Two steel poles of a magnetic holding brake sit one inside the other. They need a spacer that centres the outer pole and the ring magnet on the inner pole without leading flux across. All distances start at the inside of the outer pole's floor.

- Inner pole: 20 mm diameter, steel, with a flange face at 5.6 mm. The part goes on from the front, up to this face.
- Outer pole: a cup whose floor has a 23 mm bore and runs from 0 to 2.5 mm. It goes on afterwards, also from the front, and a flat plate sets its height while it is fixed.
- Magnet: 23.3 mm bore, from 2.55 to 5.55 mm.
- Nothing may stand forward of 0, where the coil lies.
- Torque from cup to inner pole: up to 1 Nm.
- Temperature: up to 130 °C beside the coil.
- Quantity: 10,000 a year.

A steel spacer would short the magnet, so the part is brass, which also turns quickly from tube.

It grips the inner pole by a press fit: the bore is 19.96 mm on a 20 mm pole. Brass grows more than steel, and from 20 to 130 °C that costs about 8.5 × 10⁻⁶ × 110 × 20 = 0.02 mm. Half the 0.04 mm fit is left when hot.

The cup can't be pressed on as well, because the plate sets its height, so it is glued. The outside is turned to 22.94 mm. Pressing swells it by up to 0.04 mm, which still leaves a thin glue line in the 23 mm bore. Over 2 mm of bonded length, 1 Nm makes 1,000 / 11.5 / (2π × 11.5 × 2) = 0.6 MPa of shear.

The length of 5.6 mm reaches from the flange right through the cup's floor, so one bush centres both cup and magnet. A 0.8 mm lead-in at the rear of the bore starts the press, and a 0.5 mm one at the front outside guides magnet and cup.

CAD program (OpenSCAD, mm):

```openscad
// Pole bush. Brass, pressed on the inner pole and bonded in the cup: it centres cup and magnet, keeps the gap, and carries the cup's torque.

$fn = 96;

GLUE = 0.05;
INNER_POLE_D = 20;
BYPASS = 1.5;
POLE_FLOOR = 2.5;
BRAKE_MAGNET_T = 3;
BUSH_FIT = 0.04;  // the bush grows by its fit, which leaves the cup a glue line
BUSH_PLAY = 0.06;
FLOOR_BORE = INNER_POLE_D + 2 * BYPASS;
BUSH_L = POLE_FLOOR + BRAKE_MAGNET_T + 2 * GLUE;
BUSH_R = (FLOOR_BORE - BUSH_PLAY) / 2;
BUSH_OUTLINE = [[BUSH_R - 0.2, 0], [BUSH_R, 0.5], [BUSH_R, BUSH_L]];
BUSH_BORE = [
    [(INNER_POLE_D - BUSH_FIT) / 2 + 0.4, BUSH_L],
    [(INNER_POLE_D - BUSH_FIT) / 2, BUSH_L - 0.8],
    [(INNER_POLE_D - BUSH_FIT) / 2, 0]
];
outline = concat(BUSH_OUTLINE, BUSH_BORE);

rotate_extrude()
    polygon(outline);
```
